Two of these hold down the battery of an indoor drive base.

- Battery: 8 kg, 216 long (x), 176 wide (y), 100 high, edges rounded to 4 mm. It rests on foam pads 8 mm thick that should be squeezed to 6.
- Datum: the battery's middle, on the steel floor under the foam.
- Floor: M4 threads at x = ±122, y = ±44.
- Keep clear: lifting webbing on top, out to y = ±12.5; plug collars on one end face, from y = 59 outward on each side.
- Headroom: 116 mm above the floor.
- The battery is changed from above, through a hatch, by one person with a screwdriver.
- Loads: braking, ramps of 8 degrees, knocks at door sills.
- 600 a year.

A webbing strap would have to be tensioned by feel. A rigid one sets the foam's squeeze by its own height, so I make a hat-shaped strap from 2 mm DC01: laser-cut, four bends, zinc plated.

Its inside height is 106 mm, the battery's 100 plus 6 of foam. When the feet meet the floor, the foam is squeezed by exactly 2 mm, and the screws can't crush the battery.

Inside it is 218 mm long. That leaves 1 mm at each end, so it drops over the battery easily yet stops it sliding fore and aft. The inside bends of 2 mm stay clear of the battery's rounded edges.

At 25 mm wide it runs from y = 31.5 to 56.5, between the webbing and the plug collars. Each foot has one 4.5 mm hole, open to a screwdriver from above.

The model, in CadQuery:

```python
"""Battery strap. Here y = 0 is the strap's own middle, which sits at y = 44 or -44 from the battery's; x and z start from the brief's datum."""

import cadquery as cq

SIDES = (1, -1)  # left, right; also front, rear
CLEAR = {3: 3.4, 4: 4.5, 5: 5.5, 6: 6.6, 8: 9}  # clearance holes by thread
SKIN, SKIN_BEND = 2, 2
BATTERY = (216, 176, 100)
FOAM_GAP = 6
STRAP_W = 25
STRAP_SCREW = 122
STRAP_FOOT = 128


def both(*half):
    """The points of a half outline, and their mirror image in x."""
    return [*half, *[(-p[0], *p[1:]) for p in reversed(half)]]


side, top = BATTERY[0] / 2, FOAM_GAP + BATTERY[2]
line = both((-STRAP_FOOT, 0), (-side - 1, 0), (-side - 1, top))
other = both((-STRAP_FOOT, SKIN), (-side - 1 - SKIN, SKIN), (-side - 1 - SKIN, top + SKIN))
strap = cq.Workplane("XZ").polyline([*line, *reversed(other)]).close().extrude(STRAP_W / 2, both=True)

# the outside of each bend, then its inside
bends = [(line[1], other[1]), (other[2], line[2]), (other[3], line[3]), (line[4], other[4])]
for outer, inner in bends:
    for (x, z), radius in ((outer, SKIN_BEND + SKIN), (inner, SKIN_BEND)):
        strap = strap.edges("|Y").edges(cq.selectors.NearestToPointSelector((x, 0, z))).fillet(radius)

strap = (
    strap.copyWorkplane(cq.Workplane("XY", origin=(0, 0, SKIN)))
    .pushPoints([(s * STRAP_SCREW, 0) for s in SIDES])
    .hole(CLEAR[4], SKIN)
)

result = strap
```
